- End stop of a robot's elbow: it stands out of the upper arm's aluminium casting and meets the flank of the lower arm. One in each of 400 robots a year.
- Datum: the casting's face at the pin.
- The casting offers a blind bore of 25 mm, 48 mm deep.
- The lower arm's flank has a large rounded edge on the near side. It gives useful contact only from about 18 mm out from the face.
- A polyurethane buffer sleeve, 40 mm outside, 34 mm long and for a 20 mm core, takes the blow there.
- A crash at full speed and load brings 21 kN sideways, centred about 40 mm from the face.
- The sleeve must be renewable without drawing the pin.

With the blow 40 mm out, bending rules. At the casting's face, 21 kN x 40 mm on a 25 mm section (1,534 mm³) gives about 550 MPa. Hardened and tempered 42CrMo4 takes this; mild steel would fold.

The pin is 100 mm long. The first 48 mm are pressed into the casting at 25.03 mm. Aluminium is soft, and the pressure at the hole's edge still reaches about 160 MPa, so the whole depth is used. A full crash may still widen the hole's mouth a little.

The next 18 mm stay bare, past the arm's rounded edge. Over the last 5 mm of them a cone leads down to the sleeve's 20 mm seat. A sharp step would be a notch just where the stress is highest, about 590 MPa at the start of the seat. A plain cone would still meet the seat in a sharp inner corner of about 27 degrees, which is a milder notch in the same place. So this corner has a radius of 4 mm. It takes up less than 1 mm of the seat, and the sleeve's end stretches over the 0.1 mm by which it stands proud there.

The seat is 34 mm long, like the sleeve, and its end has a 1.5 mm chamfer over which a new sleeve is pushed. The pin is turned, then ground.

The model, in CadQuery:

```python
"""Axis 3 stop pin, the elbow's. It is drawn along z from its inner end at z = 0; the casting's face is at z = 48."""

import cadquery as cq

PRESS = 0.03
EDGE = 1.5
SEAT_ROUND = 4  # in the inner corner between cone and seat, where the pin is stressed most

d, length = 25, 100
depth = 48
bare = 18
seat = 20

seat_start = depth + bare

pin = (
    cq.Workplane("XZ")
    .polyline([
        (0, 0),
        ((d + PRESS) / 2, 0),
        ((d + PRESS) / 2, seat_start - 5),
        (seat / 2, seat_start),
        (seat / 2, length),
        (0, length),
    ])
    .close()
    .revolve(360, (0, 0), (0, 1))
    .faces("<Z or >Z").edges().chamfer(EDGE)
    .edges(cq.selectors.NearestToPointSelector((0, 0, seat_start))).fillet(SEAT_ROUND)
)

result = pin
```
